The round post of a garden light, a 50 mm tube of 316 stainless steel that may come 0.25 mm oversize, needs a foot that holds it upright on a single 120 mm decking board or on concrete. Measured up from the ground, the tube's square end stops at 2 mm; its bore must stay open from below for a cable, the joint may not show from above, and nothing may stand out below the ground plane. The installer drives four 5 mm screws with 10 mm heads from above, the light stands in rain and sea air, a hand leaning on it tips the post with 13 N m, and we need 4,000 a year.

The foot is welded to the tube, so I make it of 316 too: 6 mm plate, laser-cut and then turned. The hole is 50.3 mm, which still passes a tube of 50.25. The weld goes underneath, in a recess 60 mm across and 2 mm deep. That hides the bead and keeps it off the ground, and 4 mm of plate remains round the tube. The weld closes the gap of 0.15 mm between tube and plate only from below; left open to the rain above, it would hold salt water 4 mm deep, in which even 316 corrodes. So once the weld is cleaned and the gap rinsed and dried, I have it filled to the top with a thin-running epoxy, about 0.1 ml a foot. The epoxy is fed in from one side, so that the air escapes ahead of it, and wiped flush with the plate.

Four 6 mm holes sit on a 72 mm circle. Their centres are 11 mm from the post, so a 10 mm screw head has 6 mm to spare, and their edges stay 3 mm outside the recess. At 96 mm the disc fits the board. The 13 N m acts over about 73 mm, from the far pair of screws to the opposite rim, which is some 175 N for the two. The upper rim is rounded to 2 mm, as it lies at foot level.

CAD program (FreeCAD, mm):

```python
"""Base."""

import math

import FreeCAD as App
import Part
from FreeCAD import Vector

POST_D = 50
BASE_D, BASE_T, BASE_ROUND = 96, 6, 2
ANCHOR_D, ANCHOR_CIRCLE = 6, 72
RECESS_D, RECESS = 60, 2  # room for the weld under the base
SLIP = 0.3  # the gap round the tube is filled with epoxy after welding
SEAM_CHAMFER = 0.5

base = Part.makeCylinder(BASE_D / 2, BASE_T)
top_edges = [e for e in base.Edges if e.CenterOfMass.z > BASE_T - 0.01]
base = base.makeFillet(BASE_ROUND, top_edges)
bottom_edges = [e for e in base.Edges if e.CenterOfMass.z < 0.01]
base = base.makeChamfer(SEAM_CHAMFER, bottom_edges)

cutters = [
    Part.makeCylinder(RECESS_D / 2, RECESS),
    Part.makeCylinder((POST_D + SLIP) / 2, BASE_T),
]
for angle in (45, 135, 225, 315):
    a = math.radians(angle)
    center = Vector(math.cos(a), math.sin(a), 0) * (ANCHOR_CIRCLE / 2)
    cutters.append(Part.makeCylinder(ANCHOR_D / 2, BASE_T, center))

result = base
for cutter in cutters:
    result = result.cut(cutter)

Part.show(result)
```
